A surveillance camera tilts on top of a round pedestal. The part between the tilt motor, inside the pedestal, and the camera's platform is still missing.

From the tilt axis:
- Motor shaft: an 8 mm hexagon, 11.5 mm long, against a collar, with an M4 thread in its end for a screw and washer.
- The arm comes out through a slot in the pedestal's shell, 14 mm wide and right across its top, down to 2 mm above the axis. The slot's near edge lies 1 mm behind the face of the shaft's collar.
- The shell's top is 42 mm above the axis, its sides 55 mm out, with a rounding of 38 mm between them.
- Tilt: 45° each way. The platform must clear the shell by 20 mm.
- The platform is an 8 mm plate, screwed on from above with two M5 x 16 screws.
- Camera and platform weigh about 2 kg. Motor torque: 5 Nm, 8 at peak.
- Ten a year.

The slot sets the thickness: 12 mm, with 1 mm free on each side. It also suits the shaft. The hexagon is 11.5 mm long, so the end screw's washer clamps the arm against the collar before it touches the shaft.

At 45° the shell's shoulder comes to 53 mm from the axis, measured toward the platform. I put the platform at 78 mm, which leaves 25.

The arm is narrow at the shaft, 28 mm, and widens within the slot to 72 mm just above the shell, so that the platform has a long seat along the camera. Two M5 threads in the top edge, 48 mm apart, hold it; the screws reach 8 mm into them.

It is milled from 6061-T6 plate, and the 8 mm hexagon is broached through. A flat plate on edge is stiff in the direction the camera tilts, and needs only one outline and two tapped holes.

CAD program (OpenSCAD, mm):

```openscad
// Tilt arm, lying flat: z is the tilt axis, from the face that meets the shaft's collar, and y points up to the platform.

$fn = 96;
eps = 0.01;

PITCH = 0.8;  // M5
HEAD_FLATS = 8;
TILT_ARM = [78, 72, 12];
TILT_SCREWS = [-24, 24];

h = TILT_ARM[0];
w = TILT_ARM[1];
t = TILT_ARM[2];

function unit(v) = v / norm(v);

// The points of an arc of radius r that rounds the corner p.
function rounded(before, p, after, r) =
    let (
        a = unit(before - p),
        b = unit(after - p),
        half = acos(a * b) / 2,
        centre = p + unit(a + b) * r / sin(half),
        first = p + a * r / tan(half) - centre,
        start = atan2(first.y, first.x),
        sweep = sign(cross(b, a)) * (180 - 2 * half),
        steps = ceil($fn * abs(sweep) / 360)
    )
    [for (k = [0 : steps]) centre + r * [cos(start + sweep * k / steps), sin(start + sweep * k / steps)]];

// A face from corners [x, y, radius].
module outline(corners) {
    n = len(corners);
    function xy(i) = [corners[i % n].x, corners[i % n].y];
    polygon([for (i = [0 : n - 1]) each rounded(xy(i + n - 1), xy(i), xy(i + 1), corners[i][2])]);
}

module hexagon(across_flats) {
    circle(r = across_flats / sqrt(3), $fn = 6);
}

// A blind thread for a screw that goes grip deep, with the tap's and the drill's run-out.
module tapped(m, pitch, grip) {
    thread = grip + 1.5 * pitch;
    translate([0, 0, -thread])
        cylinder(d = m, h = thread + eps);
    translate([0, 0, -thread - 2 * pitch])
        cylinder(d = m - pitch, h = thread + 2 * pitch + eps);
}

difference() {
    linear_extrude(t)
        outline([
            [14, -14, 12], [14, 10, 10], [w / 2, 44, 20], [w / 2, h, 1],
            [-w / 2, h, 1], [-w / 2, 44, 20], [-14, 10, 10], [-14, -14, 12]
        ]);

    translate([0, 0, -eps])
        linear_extrude(t + 2 * eps)
            hexagon(HEAD_FLATS);

    for (x = TILT_SCREWS)
        translate([x, h, t / 2])
            rotate([-90, 0, 0])
                tapped(5, PITCH, 8);
}
```
